In a prize crane's claw, three fingers close when a solenoid pulls their hub up. Links hold the fingers' knees down from a fixed point on the solenoid's housing. Design that fixed point; 1,200 a year.

Datum: the claw's axis and its top face.
- The housing is a plain steel cylinder, 28 mm across, reaching 61 mm down. Do not drill it.
- A cable leaves it through a 4 mm hole centred 18.5 mm down. Stay below this.
- Three link pivots, 120 degrees apart, 22 mm from the axis and 30 mm down. Each is a 2 mm rivet across the radius, with a pair of links, one on either side. Links are 0.8 mm thick and 6 mm wide, and hang down from the pivot.
- The solenoid pulls up to 20 N, shared by the three pivots.
- Its height must be adjustable at assembly.
- Players see it close up: bright, no paint.

A ring with three thin radial lugs would waste most of a bar if milled, and welding small lugs would pull the ring out of round. At 1,200 a year, an investment casting in stainless steel 304 gives the shape directly. Only the bore and the holes are machined; then it is polished.

The ring is 32 mm across and 18 mm high, from 23 to 41 mm down, clear of the cable. Its length keeps it square on the housing. The bore is 28.1 mm, so it slides to height, and one M3 set screw fixes it there. A pad opposite one lug thickens the wall for that thread.

The lugs are 1.8 mm thick and 8 mm high, so a pair of links fits closely on either side. Each carries about 7 N, 6 mm out from the ring: 42 N mm on a section of 19 mm³, or about 2 MPa. Casting sets the thickness, not strength. The rivet holes are 2.2 mm.

The part in OpenSCAD (millimetres):

```openscad
// Link collar.

$fn = 96;
eps = 0.01;

M3 = 3;
CLAW_D = 28;
RING_BORE = CLAW_D + 0.1;
RING_D = 32;
RING_TOP = -23;
RING_H = 18;
LUG_T = 1.8;
LUG_H = 8;
LUG_R = 3;
PAD_R = 17;  // for the collar's set screw
PAD_W = 7;
PAD_H = 10;
FINGERS = 3;
RIVET_HOLE = 2.2;
LINK_TOP = [22, -30];

FINGER_ANGLES = [for (k = [0 : FINGERS - 1]) 360 * k / FINGERS];
RING_SCREW = [180, RING_TOP - PAD_H / 2];  // angle, z

module lug_profile() {
    r = LINK_TOP[0];
    z = LINK_TOP[1];
    difference() {
        hull() {
            translate([CLAW_D / 2, z - LUG_H / 2])
                square([LUG_R, LUG_H]);
            for (side = [-1, 1])
                translate([r + 3.5 - LUG_R, z + side * (LUG_H / 2 - LUG_R)])
                    circle(LUG_R);
        }
        translate(LINK_TOP)
            circle(d = RIVET_HOLE);
    }
}

module lug() {
    rotate([90, 0, 0])
        linear_extrude(LUG_T, center = true)
            lug_profile();
}

module pad() {
    translate([0, -PAD_W / 2, RING_TOP - PAD_H])
        cube([PAD_R, PAD_W, PAD_H]);
}

module collar() {
    difference() {
        union() {
            translate([0, 0, RING_TOP - RING_H])
                cylinder(d = RING_D, h = RING_H);
            rotate([0, 0, RING_SCREW[0]])
                pad();
            for (angle = FINGER_ANGLES)
                rotate([0, 0, angle])
                    lug();
        }
        translate([0, 0, RING_TOP - RING_H - eps])
            cylinder(d = RING_BORE, h = RING_H + 2 * eps);
        translate([0, 0, RING_SCREW[1]])
            rotate([0, 90, RING_SCREW[0]])
                cylinder(d = M3, h = RING_D);
    }
}

collar();
```
